The chuck of our wafer prober turns on a thin crossed roller bearing, whose inner ring is split into two halves. I need the part that holds these halves together and centres the turntable on them.

Take the inner ring's lower face as datum. The ring has a 25 mm bore, is 8 mm high and about 32 mm across; the outer ring begins at about 33 mm and stands still. The turntable lies on the ring's upper face. It has a 25.02 mm socket there, 2 mm deep, and a countersunk hole for a stainless M5 screw from above. Below, at the bottom of the stroke, the end of the lift screw comes within 2.9 mm of the datum.

The bearing is preloaded, and its rings may not be stretched. Needles press with up to 100 N, 75 mm off the axis, which tips the turntable with 7.5 N m. It must not lift off the ring. We build 100 probers a year.

A split ring needs clamping from both ends, with access only from above. So this is a flanged plug, which the turntable's M5 screw draws upward. The ring's two halves are pinched between its flange and the turntable.

The journal is 24.992 mm for a 25 mm bore. That slips in with 0.008 mm of play, where a press fit would stretch the ring and change its preload. It stands 1.5 mm above the ring and centres the turntable. The socket is 2 mm deep, so the plug can't bottom before the ring is tight.

The flange is 30 mm across, which bears on the inner ring and stays off the outer. It is 1.5 mm thick and leaves 1.4 mm to the lift screw.

The clamped faces reach from 25 to 30 mm across. Their far edge starts to lift once the moment exceeds the clamp force times (30² + 25²) / (8 × 30) = 6.4 mm. To hold 7.5 N m the clamp needs about 7500 / 6.4 = 1200 N. The M5 screw at 2 N m gives 2 / (0.2 × 0.005) = 2000 N.

I turn it from brass C360, which cuts cleanly and doesn't seize on a stainless screw. Journal, shoulder and thread come from one chucking, and so stand true.

The part in FreeCAD (millimetres):

```python
"""Theta pivot. Its screw draws the bearing's split inner ring up against the theta plate."""

import FreeCAD as App
import Part
from FreeCAD import Vector

SLIP = 0.008
CROSSED_D = 25  # bore
CROSSED_OD = 41  # outer diameter
CROSSED_B = 8  # width
THETA_BEARING = (CROSSED_D, CROSSED_OD, CROSSED_B)
PIVOT_HEAD = (30, 1.5)
PIVOT_SPIGOT = 1.5


def disc(d, z0, z1):
    return Part.makeCylinder(d / 2, z1 - z0, Vector(0, 0, z0))


def turned(profile):
    """A profile of (radius, z) points, revolved about z."""
    points = [Vector(r, 0, z) for r, z in profile]
    face = Part.Face(Part.makePolygon(points + points[:1]))
    return face.revolve(Vector(0, 0, 0), Vector(0, 0, 1), 360)


journal, (head, thick), top = (THETA_BEARING[0] - SLIP) / 2, PIVOT_HEAD, THETA_BEARING[2] + PIVOT_SPIGOT
pivot = turned([(0, -thick), (head / 2, -thick), (head / 2, 0), (journal, 0), (journal, top - 0.4), (journal - 0.4, top), (0, top)])
pivot = pivot.cut(disc(5, -thick, top))

result = pivot
Part.show(result)
```
